Hospital trolleys run on this wheel, indoors and over wet yards. The part is the wheel's running surface.

- Finished wheel diameter: 300 mm.
- It is carried by a steel band, 250 mm outside and 96 mm wide, centred on the wheel. The band has two notches in its front edge, 16.8 mm wide and 5 mm deep, opposite each other. Lugs fill them and reach out to a radius of 128.5 mm.
- On each side a metal trim ring, 276 mm across, lies against the band's end plane. Its outer lip stands 3 mm out from that plane; further in, the ring rises to 14 mm. The tread should protect its edge.
- Load 2,940 N, side skids of 1,500 N, drive torque 52 N m.
- No marks on vinyl floors; quiet over door sills.
- 2,000 a year, plus spares.

Between band and floor there are 25 mm, all of it polyurethane rubber of 80 Shore A: firm enough to roll easily under 300 kg, soft enough for sills.

It is cured in a two-part mould straight onto the blasted, phosphated and primed band. The bond is large, π × 250 × 96 = 75,000 mm², so a 1,500 N skid means only 0.02 MPa on average.

The tread is 103 mm wide, 3.5 mm more than the band on each side. That overhang starts at 278 mm diameter, which leaves a rebate with 1 mm of room round the trim ring and stands 0.5 mm beyond its lip. The running edges are rounded 4 mm, so they don't tear when the wheel is turned on the spot. Two pockets continue the band's notches out to 129.2 mm radius, clear of the lugs.

CAD program (FreeCAD, mm):

```python
"""Tread. Polyurethane of 80 Shore A, bonded to the blasted, phosphated and primed band."""

import math
import FreeCAD as App
import Part
from FreeCAD import Vector

tread_r, tread_half, tread_edge, seat_r, rebate_r = 150, 51.5, 4, 125, 139
shoulder_z = 48  # band, rebates and casing shoulders end on this plane
band_notch_w = 16.8
drive_lug_angles = (90, 270)
drive_lug_r = 128.5
flange_z = 43
spigot_r = 120
band_notch_depth = shoulder_z - flange_z


def section(*corners):
    """A half section in the XZ plane. A corner is (r, z) or (r, z, fillet)."""
    points = [Vector(c[0], 0, c[1]) for c in corners]
    bends = []  # start, middle and end of each corner's arc, or the sharp corner alone
    for i, corner in enumerate(corners):
        here = points[i]
        if len(corner) == 2:
            bends.append([here])
            continue
        radius = corner[2]
        to_before = (points[i - 1] - here).normalize()
        to_after = (points[(i + 1) % len(points)] - here).normalize()
        half_angle = to_before.getAngle(to_after) / 2
        setback = radius / math.tan(half_angle)
        middle = here + (to_before + to_after).normalize() * (radius / math.sin(half_angle) - radius)
        bends.append([here + to_before * setback, middle, here + to_after * setback])
    edges = []
    for i, bend in enumerate(bends):
        edges.append(Part.LineSegment(bends[i - 1][-1], bend[0]).toShape())
        if len(bend) == 3:
            edges.append(Part.Arc(*bend).toShape())
    return Part.Face(Part.Wire(edges))


def lug_rooms():
    """Room in band and tread for the cover's two lugs"""
    length = drive_lug_r - spigot_r
    room = Part.makeBox(length, band_notch_w, band_notch_depth,
                        Vector(drive_lug_r + 0.7 - length, -band_notch_w / 2, flange_z))
    return [room.rotated(Vector(0, 0, 0), Vector(0, 0, 1), a) for a in drive_lug_angles]


profile = section((seat_r, -shoulder_z), (rebate_r, -shoulder_z), (rebate_r + 0.2, -tread_half, 0.8), (tread_r, -tread_half, tread_edge),
                  (tread_r, tread_half, tread_edge), (rebate_r + 0.2, tread_half, 0.8), (rebate_r, shoulder_z), (seat_r, shoulder_z))
tread = profile.revolve(Vector(0, 0, 0), Vector(0, 0, 1), 360)
tread = tread.cut(lug_rooms())

result = tread
Part.show(result)
```
